Foot of a toy tank's turret: it turns on the hull and carries two cheeks, between which the cannon tips. Origin: yaw axis at the hull's top face; x forward, z up, mm.

- Hull: bore 16.25, 6 deep, with two sideways gaps to radius 10.45 for stops 3 wide, ±45°.
- Retainer below: face at z −6.2, screw holes at x ±4.9.
- Cheeks: tabs 8 wide, top at z 5.9, screwed from below at x −17, y ±5.6; bosses at x 12.3, z 4.9, 5.4 across left and 7.9 right.
- Cannon: pivot x 2, z 29.5. Open below, 24.9 wide. Tips 10° down and 15° up from a setting with the barrel 10° up; this part stops it.
- Click spring in the cannon: nose needs notches 0.6 deep at radius 19 above the pivot, every 5°.
- Two lamp plugs, 4.2 × 3.2, pass through.
- Screws: 2.6 × 8 tapping, for retainer and cheeks alike.
- 2 N m on either stop; 90 N straight up on the cannon.
- 100,000 a year.

This piece holds the whole turret to the hull, so it is a closed-top tower rather than a plate: an ABS injection moulding with 1.5 mm walls, open below and 24 wide at its foot.

The spigot, 16 across at its root, is hollow for the lamp plugs, which enter through two windows of 4.8 × 3.8. Beside them stand two 5.4 bosses for the retainer's screws. Two ribs on the spigot are the yaw stops. At 2 N m each takes about 109 N, so webs tie them to the tower's sides.

The tower stops the cannon: with the front of its roof when the barrel goes down, with the rear wall of its tail when the barrel goes up. It is 11 high in front and 23 at the tail, shaped to meet the cannon's opening at both ends of travel. In front the contact is centred about 14 ahead of the pivot, where 2 N m gives 143 N.

A blade 2 thick rises to radius 19 with six notches, one for each 5° step. The sides are notched for the cheeks' bosses, which bear against the notch tops and share the lifting load.

The model, in build123d:

```python
"""Turret base. From the foot of the yaw axis."""

import math
from build123d import *

ARC = "arc"  # marks the middle point of an arc in an outline
WALL, DRAFT, CORE_DRAFT, SHUT_DRAFT = 1.5, 1.2, 0.6, 3.2  # the last on edges where the mould's halves shut on each other
LEAN = math.tan(math.radians(DRAFT))
PLAY, LEAD_IN = 0.2, 0.3
PILOT_D = 2.15
BOSS_D = 5.4
PITCH_RANGE = (-10, 15)
PITCH_CLICK = 5
PIVOT = (2, 29.5)  # ahead of the yaw axis, above the hull's top face
TOWER, TOWER_Y, TOWER_BACK_Y = [(-35.6, 0), (18.6, 0), (18.3, 11), (-11, 11), (-22, 23), (-31.6, 23)], 12, 7
TOWER_WEB = -26
SPIGOT_D, SPIGOT_L, SPIGOT_SCREW, SPIGOT_DRAFT = 16, 6.2, 4.9, 0.8
WIRE_Y, WIRE_WAY = 3.6, (4.8, 3.8)  # each lamp's plug passes down the spigot
SECTOR_R = 19
SECTOR_W = 15
SECTOR_T = 2
CLICK_DEEP = 0.6
STOP_RIB = (3, 10.3)
CROSS_SCREW, CROSS_BOSS_D, TAB_SCREW, TAB_W, TAB_T, TAB_Z = (10.3, -24.6), 7.9, (-19, 5.6), 8, 3, -26.6


def inset(outline, by):
    """The outline with every edge moved inward."""
    p, n = [complex(*q[:2]) for q in outline], len(outline)
    way = lambda i, j: (p[j % n] - p[i % n]) / abs(p[j % n] - p[i % n])
    inward = 1j if sum((p[i - 1].conjugate() * p[i]).imag for i in range(n)) > 0 else -1j
    moved = []
    for i, q in enumerate(outline):
        before, after = way(i - 1, i), way(i, i + 1)
        if ARC in q:
            before = after = before * after / way(i - 1, i + 1)
        if ARC in outline[i - 1]:
            before *= way(i - 2, i) / way(i - 2, i - 1)
        if ARC in outline[(i + 1) % n]:
            after *= way(i, i + 2) / way(i + 1, i + 2)
        spot = p[i] + by * inward * (before + after) / (1 + (before.conjugate() * after).real)
        moved.append((spot.real, spot.imag, *q[2:]))
    return moved


def loop(outline, plane=Plane.XY):
    """The outline as a closed wire of lines and arcs."""
    p, n = [plane.from_local_coords(q[:2]) for q in outline], len(outline)
    return Wire([Edge.make_three_point_arc(p[i], p[(i + 1) % n], p[(i + 2) % n]) if ARC in outline[(i + 1) % n] else Edge.make_line(p[i],
            p[(i + 1) % n])
                 for i in range(n) if ARC not in outline[i]])


def lofted(*levels, plane=Plane.XY):
    """A ruled solid through (height, outline) levels."""
    return Solid.make_loft([loop(outline, plane.offset(height)) for height, outline in levels], ruled=True)


def prism(outline, start, end, draft=DRAFT, bevel=0, plane=Plane.XY):
    """The outline drawn from start to end, narrowing by the draft, with a bevel round its far edge."""
    lean, edge = math.tan(math.radians(draft)), end - math.copysign(bevel, end - start)
    levels = [(start, outline), (edge, inset(outline, lean * abs(edge - start)))]
    return lofted(*levels, *[(end, inset(levels[1][1], bevel))] * bool(bevel), plane=plane)


def box(x0, x1, y0, y1):
    return [(x0, y0), (x1, y0), (x1, y1), (x0, y1)]


def both_sides(half):
    return [*half, *[(x, -y) for x, y in reversed(half)]]


def pad(x0, x1, y0, y1, start, end, draft=DRAFT, bevel=0):
    return prism(box(x0, x1, y0, y1), start, end, draft, bevel)


def across(profile, y0, y1):
    """A side profile (x, z) drawn straight across from y0 to y1."""
    return prism(profile, -y0, -y1, 0, plane=Plane.XZ)


def rib(profile, y0, y1, thinnest, draft=CORE_DRAFT):
    """A side profile drawn from y0 to y1 at the height where it is thinnest, and thicker by the draft away from there."""
    far = max((q[1] for q in profile), key=lambda z: abs(z - thinnest))
    turn = math.copysign(draft, thinnest - far)
    profile = [(x, thinnest + (z - thinnest) / math.cos(math.radians(turn)), *mark) for x, z, *mark in profile]
    return Solid.make_loft([loop(profile, Plane.XZ.offset(-y)).rotate(Axis((0, y, thinnest), (1, 0, 0)), lean)
                            for y, lean in ((y0, -turn), (y1, turn))], ruled=True)


def turned(profile, x=0, y=0):
    """A half section (radius, height) revolved about an upright axis."""
    return Solid.revolve(Face(loop(profile, Plane.XZ)), 360, Axis.Z).translate((x, y, 0))


def post(x, y, d, tip, root, draft=CORE_DRAFT):
    """A round post or pocket, d across at its tip and wider by the draft at its root."""
    return turned([(0, tip), (d / 2, tip), (d / 2 + abs(root - tip) * math.tan(math.radians(draft)), root), (0, root)], x, y)


def pilot(x, y, mouth, floor, d=PILOT_D):
    """The drafted hole of a tapping screw, with a lead-in at its mouth."""
    r, neck = d / 2, mouth + math.copysign(LEAD_IN, floor - mouth)
    return turned([(0, mouth), (r + LEAD_IN, mouth), (r, neck), (r - abs(floor - neck) * math.tan(math.radians(CORE_DRAFT)), floor),
                   (0, floor)], x, y)


def polar(r, degrees):
    return r * math.cos(math.radians(degrees)), r * math.sin(math.radians(degrees))


def on_base(point):
    """A point given from the pivot, as seen from the foot of the yaw axis."""
    return point[0] + PIVOT[0], point[1] + PIVOT[1]


def tower_form(wall=0):
    plan = inset(both_sides([(TOWER[1][0] + 1, TOWER_Y), (TOWER[0][0] + 7, TOWER_Y), (TOWER[0][0] - 0.2, TOWER_BACK_Y)]), wall)
    profile = inset([(x, z - 2 * wall * (z == 0)) for x, z in TOWER], wall)
    return lofted((0, plan), (30, [(x + 6 * (x < 0), y) for x, y in inset(plan, 30 * LEAN)])) & across(profile, -20, 20)


def base_notches():
    """Ways through the tower's sides for the bosses and tabs of the cheeks."""
    (cross_x, cross_z), (tab_x, tab_z) = on_base(CROSS_SCREW), on_base((TAB_SCREW[0], TAB_Z))
    tab, ways = TAB_W / 2 + PLAY, []
    for side, top in ((1, BOSS_D / 2 + 0.15), (-1, CROSS_BOSS_D / 2 + 0.05)):  # each cheek's boss bears against the top of its notch
        r = top + 0.15
        notches = ([(cross_x - r - 0.35, 0), (cross_x + r + 0.35, 0), (cross_x + r, cross_z + 0.1), (cross_x, cross_z + top, ARC),
                    (cross_x - r, cross_z + 0.1)],
                   [(tab_x - tab - 0.3, 0), (tab_x + tab + 0.3, 0), (tab_x + tab, tab_z + TAB_T + PLAY), (tab_x - tab, tab_z + TAB_T + PLAY)])
        ways += [rib(notch, *sorted((side * (TOWER_Y - 2.4), side * (TOWER_Y + 0.2))), 10, SHUT_DRAFT) for notch in notches]
    return ways


roof, (tab_x, tab_z) = TOWER[2][1], on_base((TAB_SCREW[0], TAB_Z))
tab_bosses = [(tab_x, side * TAB_SCREW[1]) for side in (1, -1)]
spigot_bosses = [(side * SPIGOT_SCREW, 0) for side in (1, -1)]
spigot = post(0, 0, SPIGOT_D - 0.2, -SPIGOT_L, roof - 1, SPIGOT_DRAFT) - post(0, 0, SPIGOT_D - 2 * WALL - 0.3, roof, -SPIGOT_L)
with BuildPart() as room:
    add(tower_form(WALL))
    add([post(x, y, BOSS_D, tab_z + TAB_T, 30) for x, y in tab_bosses], mode=Mode.SUBTRACT)
    add(pad(TOWER_WEB - 0.45, TOWER_WEB + 0.45, -TOWER_Y, TOWER_Y, 0.5, 30, -CORE_DRAFT), mode=Mode.SUBTRACT)  # braces the tail
with BuildPart() as base:
    add(tower_form())
    add(room.part, mode=Mode.SUBTRACT)
    add(spigot)
    add([post(x, y, BOSS_D, -SPIGOT_L, roof - 1) for x, y in spigot_bosses])
    half, r = STOP_RIB[0] / 2, STOP_RIB[1]
    with PolarLocations(0, 2, start_angle=90):  # the stops of the yaw, tied to the tower's sides
        end = math.sqrt(r * r - half * half)
        add(prism([(SPIGOT_D / 2 - 1, -half), (end, -half), (r, 0, ARC), (end, half), (SPIGOT_D / 2 - 1, half)], 0, PLAY + 0.2 - SPIGOT_L,
                  CORE_DRAFT))
        add(pad(SPIGOT_D / 2 - 1, TOWER_Y - 1, -half, half, 0, roof - 1, -CORE_DRAFT) & tower_form(WALL / 2))
    add([pilot(x, y, -SPIGOT_L, roof - WALL) for x, y in spigot_bosses], mode=Mode.SUBTRACT)
    add([pilot(x, y, tab_z + TAB_T, roof + 3) for x, y in tab_bosses], mode=Mode.SUBTRACT)
    # toothed sector for the click leaf
    edge = math.degrees(math.asin(SECTOR_W / 2 / SECTOR_R))
    middle, flank = 90 + sum(PITCH_RANGE) / 2, 0.46 * PITCH_CLICK
    top = [polar(SECTOR_R, middle - edge)]
    for click in range(PITCH_RANGE[0], PITCH_RANGE[1] + 1, PITCH_CLICK):
        top += [polar(SECTOR_R, 90 + click - flank), polar(SECTOR_R - CLICK_DEEP, 90 + click), polar(SECTOR_R, 90 + click + flank)]
    top = [on_base(point) for point in (*top, polar(SECTOR_R, middle + edge))]
    add(rib([(top[0][0] + 2, roof - 0.5), *top, (top[-1][0] - 2, roof - 0.5)], -SECTOR_T / 2, SECTOR_T / 2, PIVOT[1] + SECTOR_R))
    with BuildSketch(Plane.XY.offset(roof)):
        with Locations((0, WIRE_Y), (0, -WIRE_Y)):
            RectangleRounded(*WIRE_WAY, 0.6)
    extrude(amount=-WALL - 0.5, mode=Mode.SUBTRACT)
    add(base_notches(), mode=Mode.SUBTRACT)

result = base.part
```
